This lower half of a pocket adapter's case, 115 x 74 mm at the seam, carries the circuit board. In mm from its centre at the seam, the 1.6 thick board has its underside at z -2.5, a 7.7 x 4 socket on top at the +x end, y 0, with 2.7 holes at x -47 and 49, y ±18, for 2.2 x 9.5 screws, heads 4.2 x 1.8, from below with tips at z 5.6, and a 2.2 hole at (49, 26) and a 3.2 x 2.2 slot at (-47, 26) for location; the upper shell presses on the board at (-6.5, 0.5), its 1 thick lips hang 1.2 down from y ±34.7 outwards over x ±50, and soft boots' 7.8 square necks start at x -56, y ±9, z 1 and run 1.9 inwards to flanges 11.5 wide, 9 high and 2 thick, which take the pull. It sees a 100 N thumb, 40 N per boot and 35 N along the board, must be UL 94 V-0, and 10,000 are needed yearly.

The V-0 rating and the many small supports point to injection-moulded PC-ABS V0, with 1.8 mm main walls. The end walls lie 1.5 mm inside the rims; their outer faces have no draft, so a slide forms each.

Four 7.4 mm posts carry the board. A 9.5 mm screw ending at z 5.6 puts its head at z -3.9, which leaves 1.4 mm of plastic under the board. Counterbores of 4.8 mm sink the heads.

Two 2 mm pegs with tapered tips locate the board before closing. They are not meant to take the 35 N alone; the clamped posts are. A hollow 4.6 mm pillar stands under the upper shell's pressure point, and its 1 mm wall limits sink marks.

The boot seats are 7.4 mm wide, so they squeeze the necks by 0.2 mm a side, and they flare at the seam to lead them in. Rebates 1.4 mm deep clear the lips by 0.2 mm, leaving about 1 mm of wall outside them.

The model, in CadQuery:

```python
"""Bottom shell."""

import cadquery as cq
from math import atan, cos, sin

DRAFT, PLAY, FIT, SQUEEZE, BLEND = 1, 0.1, 0.2, 0.2, 0.5
CASE_L, CASE_W, CROWN, BELLY, EDGE_R = 115, 74, 8.5, 6.5, 4.5
RIM = 1.2
SUNK = 1.5
WALL, ROOM_W, RIB = 1.8, 69.4, 1
LIP_L, LIP_W, LIP_H = 100, 1, 1.2
PANEL_X = CASE_L / 2 - SUNK
ROOM_X = PANEL_X - WALL
SCREW_X, SCREW_Y, PEG_Y = (-47, 49), 18, 26
SCREWS = [(x, y) for x in SCREW_X for y in (-SCREW_Y, SCREW_Y)]
PEGS = [(x, PEG_Y) for x in SCREW_X]
PEG_D, PEG_LEAD = 2, 1.2
STAY = (-6.5, 0.5)  # a pillar in each shell carries a squeeze through the board
SCREW_Z = -3.9
BOSS_D = 4.6
POST_D = 7.4
HEAD_BORE = 4.8
SCREW_HOLE = 2.5
BOARD_T = 1.6
BOARD_Z = -2.5
BOARD_TOP = BOARD_Z + BOARD_T
SOCKET_W, SOCKET_H, SOCKET_PLAY = 7.7, 4, 0.3
BOOT_Y = 9
BOOT_Z = 1
NECK = 7.8
NECK_R = 1
SEAT_LEAD = (0.4, 1.2)


def across(x):
    """The plane square to the x axis at x."""
    return cq.Workplane("YZ", origin=(x, 0, 0))


def level(z):
    """The plane parallel to the board at z."""
    return cq.Workplane("XY", origin=(0, 0, z))


def lens(x, inset=0):
    """The case's section at x: two crowns between round edges."""
    flat, r, ends = CASE_W / 2 - EDGE_R, EDGE_R - inset, []
    for crown in (CROWN, BELLY):
        angle = 2 * atan((crown - EDGE_R) / flat)
        ends.append((flat + r * sin(angle), r * cos(angle)))
    (top_y, top_z), (low_y, low_z) = ends
    return (
        across(x)
        .moveTo(-top_y, top_z)
        .threePointArc((0, CROWN - inset), (top_y, top_z))
        .threePointArc((flat + r, 0), (low_y, -low_z))
        .threePointArc((0, inset - BELLY), (-low_y, -low_z))
        .threePointArc((-flat - r, 0), (-top_y, top_z))
        .close()
    )


def case_body(inset=0):
    """The solid case, or a body that lies so far inside its walls."""
    return lens(0, inset).extrude(CASE_L / 2, both=True)


def case_room():
    """The room below the seam."""
    return (
        cq.Workplane("XY")
        .placeSketch(cq.Sketch().rect(2 * ROOM_X, ROOM_W).vertices().fillet(2 * BLEND))
        .extrude(-CROWN, taper=DRAFT)
        .intersect(case_body(WALL))
        .edges()
        .filter(
            lambda e: e.Length() > CASE_W / 2
            and abs(e.Center().x) > ROOM_X / 2
            and e.Center().z < -WALL
        )
        .fillet(BLEND)
    )


def case_ends():
    """The sunk end panels, with seats that squeeze the boots' necks and the opening for the socket."""
    seat, (flare, lead) = NECK / 2 - SQUEEZE, SEAT_LEAD
    panels = lens(PANEL_X, RIM).extrude(SUNK).union(lens(-CASE_L / 2, RIM).extrude(SUNK))
    lead_ins = (  # lead-ins at the seam
        across(-PANEL_X)
        .polyline([
            (seat, -lead), (seat + flare, 0), (seat, lead),
            (-seat, lead), (-seat - flare, 0), (-seat, -lead),
        ])
        .close()
        .extrude(WALL + BLEND)
    )
    boot = (
        across(-PANEL_X)
        .center(0, BOOT_Z)
        .rect(2 * seat, 2 * seat)
        .extrude(WALL + BLEND)
        .edges("|X")
        .fillet(NECK_R)
        .union(lead_ins)
    )
    socket = (
        across(PANEL_X)
        .center(0, BOARD_TOP + SOCKET_H / 2)
        .rect(SOCKET_W + 2 * SOCKET_PLAY, SOCKET_H + 2 * SOCKET_PLAY)
        .extrude(-WALL - BLEND)
        .edges("|X")
        .fillet(SOCKET_PLAY)
    )
    return (
        panels
        .union(boot.translate((0, -BOOT_Y, 0)))
        .union(boot.translate((0, BOOT_Y, 0)))
        .union(socket)
    )


def head_bores():
    return level(SCREW_Z).pushPoints(SCREWS).circle(HEAD_BORE / 2).extrude(-BELLY, taper=-DRAFT)


upper_half = cq.Workplane("XY").box(2 * CASE_L, 2 * CASE_W, 2 * CROWN, centered=(True, True, False))
shell = case_body().cut(upper_half).cut(case_room()).cut(case_ends())

# rebates for the lips
rebates = (
    cq.Workplane("XY")
    .pushPoints([(0, -ROOM_W / 2), (0, ROOM_W / 2)])
    .rect(LIP_L + 2 * (FIT + PLAY), 2 * (LIP_W + FIT))
    .extrude(-LIP_H - FIT)
)
shell = shell.cut(rebates)

# posts and pillar under the board
posts = (
    level(BOARD_Z)
    .pushPoints(SCREWS)
    .circle(POST_D / 2)
    .extrude(-BELLY, taper=-DRAFT)
    .union(level(BOARD_Z).pushPoints([STAY]).circle(BOSS_D / 2).extrude(-BELLY, taper=-DRAFT))
    .intersect(case_body(WALL / 2))
)
# the edges where they meet the shell are closed and lie below their ends
shell = (
    shell.union(posts)
    .edges()
    .filter(lambda e: e.IsClosed() and abs(e.Center().z - BOARD_Z) > PLAY)
    .fillet(BLEND)
)

# they locate the board before the case is closed
pegs = (
    level(BOARD_TOP)
    .pushPoints(PEGS)
    .circle(PEG_D / 2)
    .extrude(-BELLY, taper=-DRAFT / 2)
    .intersect(case_body(WALL / 2))
    .union(level(BOARD_TOP).pushPoints(PEGS).circle(PEG_D / 2).extrude(PEG_LEAD, taper=20))
)
stay_hole = (
    level(BOARD_Z)
    .pushPoints([STAY])
    .circle(BOSS_D / 2 - RIB)
    .extrude(-(BELLY + BOARD_Z - WALL))
)
screw_holes = cq.Workplane("XY").pushPoints(SCREWS).circle(SCREW_HOLE / 2).extrude(-BELLY)

result = shell.union(pegs).cut(head_bores()).cut(stay_hole).cut(screw_holes)
```
